A motor's Tr8 x 2 screw opens and shuts a gripper through this part, which slides 6.6 mm without turning. Distances are from the front face of the two bearings it carries, positive toward the motor, with the jaws shut.

- Bearings: 12 mm bore, 10 mm long together, inner rings about 14.9 mm outside. A ring nut, M12 x 0.75 and 2.5 mm thick, holds them from the front.
- The sleeve round the bearings turns. It has a lip from 10 to 11.2 mm with an 18 mm hole.
- The motor's face, at 14.7 mm, is the shut stop.
- The screw starts at −2.3 mm.
- The fixed bore is 28 mm, with a keyway 6 mm wide reaching 15.6 mm from the axis.
- Load: 336 N either way and 0.31 N m, greased, a million grips between services.
- Quantity: 500 a year.

Phosphor bronze runs well on a steel screw, and the part is mostly round, so it is turned, with the tongue milled and the thread tapped through.

The neighbours set its length: 2.5 mm ahead of the bearings to the stop at 14.7 mm makes 17.2 mm. With the jaws open, 10.4 mm of thread is still engaged, or 5.2 turns. The pressure is then 336 / (5.2 x π x 7 x 1) = 2.9 MPa.

A 14.5 mm shoulder bears on the inner ring alone. It is 1.7 mm long, so the flange behind it clears the turning lip by 0.5 mm.

The flange is 20 mm across and 3 mm thick, with a tongue 5.9 mm wide that reaches 15.3 mm from the axis. It takes 0.31 N m / 14.6 mm = 21 N on a strip of 1.3 x 3 mm, about 5 MPa. Large fillets join tongue and flange.

The part in FreeCAD (millimetres):

```python
"""Lead nut. Tr8x2 inside; it carries the two bearings' inner rings, and its tongue runs in the housing's keyway.

Z runs toward the motor from the nut's front end, which lies 2.5 mm ahead of the bearings' front face.
"""

import math

import FreeCAD as App
import Part
from FreeCAD import Vector

EDGE = 0.3
LEAD_IN = 0.5
WINDOW_R = 3.2
GUIDE_W, GUIDE_REACH = 6, 15.6  # keyway for the lead nut's tongue
RUN_GAP = 0.3
SWIVEL_BEARING = (12, 21, 5)  # 6801
FINE_RELIEF = 1.5
SWIVEL_L = 2 * SWIVEL_BEARING[2]
SWIVEL_NUT_T = 2.5
NUT_SHOULDER_D, NUT_SHOULDER_L, NUT_RELIEF_D = 14.5, 1.7, 10.9
NUT_FLANGE_D, NUT_FLANGE_T, TONGUE_W, TONGUE_REACH = 20, 3, GUIDE_W - 0.1, GUIDE_REACH - RUN_GAP
NUT_L = SWIVEL_NUT_T + SWIVEL_L + NUT_SHOULDER_L + NUT_FLANGE_T
SHAFT_D = 8


def turned(*points):
    """A solid of revolution about Z, from (diameter, z) corners."""
    corners = [Vector(d / 2, 0, z) for d, z in points]
    profile = Part.Face(Part.makePolygon(corners + corners[:1]))
    return profile.revolve(Vector(0, 0, 0), Vector(0, 0, 1), 360)


def arc(x, y, radius, start, end):
    """An arc about (x, y), counterclockwise between two angles in radians."""
    circle = Part.Circle(Vector(x, y, 0), Vector(0, 0, 1), radius)
    return Part.ArcOfCircle(circle, start, end).toShape()


def nut_flange_outline():
    r, w = NUT_FLANGE_D / 2, TONGUE_W / 2
    # centre of the fillet between flange and tongue
    y = w + WINDOW_R
    x = math.sqrt((r + WINDOW_R) ** 2 - y ** 2)
    a = math.atan2(y, x)
    tip_x, tip_y = TONGUE_REACH - EDGE, w - EDGE
    return Part.Face(Part.Wire([
        arc(0, 0, r, a, 2 * math.pi - a),
        arc(x, -y, WINDOW_R, math.pi / 2, math.pi - a),
        Part.makeLine(Vector(x, -w, 0), Vector(tip_x, -w, 0)),
        arc(tip_x, -tip_y, EDGE, 1.5 * math.pi, 2 * math.pi),
        Part.makeLine(Vector(TONGUE_REACH, -tip_y, 0), Vector(TONGUE_REACH, tip_y, 0)),
        arc(tip_x, tip_y, EDGE, 0, math.pi / 2),
        Part.makeLine(Vector(tip_x, w, 0), Vector(x, w, 0)),
        arc(x, y, WINDOW_R, math.pi + a, 1.5 * math.pi),
    ]))


d, relief_z, shoulder_z = SWIVEL_BEARING[0], SWIVEL_NUT_T + FINE_RELIEF, SWIVEL_NUT_T + SWIVEL_L
body = turned((0, 0), (d - 2 * LEAD_IN, 0), (d, LEAD_IN), (d, SWIVEL_NUT_T), (NUT_RELIEF_D, SWIVEL_NUT_T), (NUT_RELIEF_D, relief_z),
              (d, relief_z), (d, shoulder_z), (NUT_SHOULDER_D, shoulder_z), (NUT_SHOULDER_D, NUT_L), (0, NUT_L))
flange = nut_flange_outline().extrude(Vector(0, 0, NUT_FLANGE_T))
flange.translate(Vector(0, 0, NUT_L - NUT_FLANGE_T))
bore = Part.makeCylinder(SHAFT_D / 2, NUT_L + 2, Vector(0, 0, -1))

result = body.fuse(flange).removeSplitter().cut(bore)
Part.show(result)
```
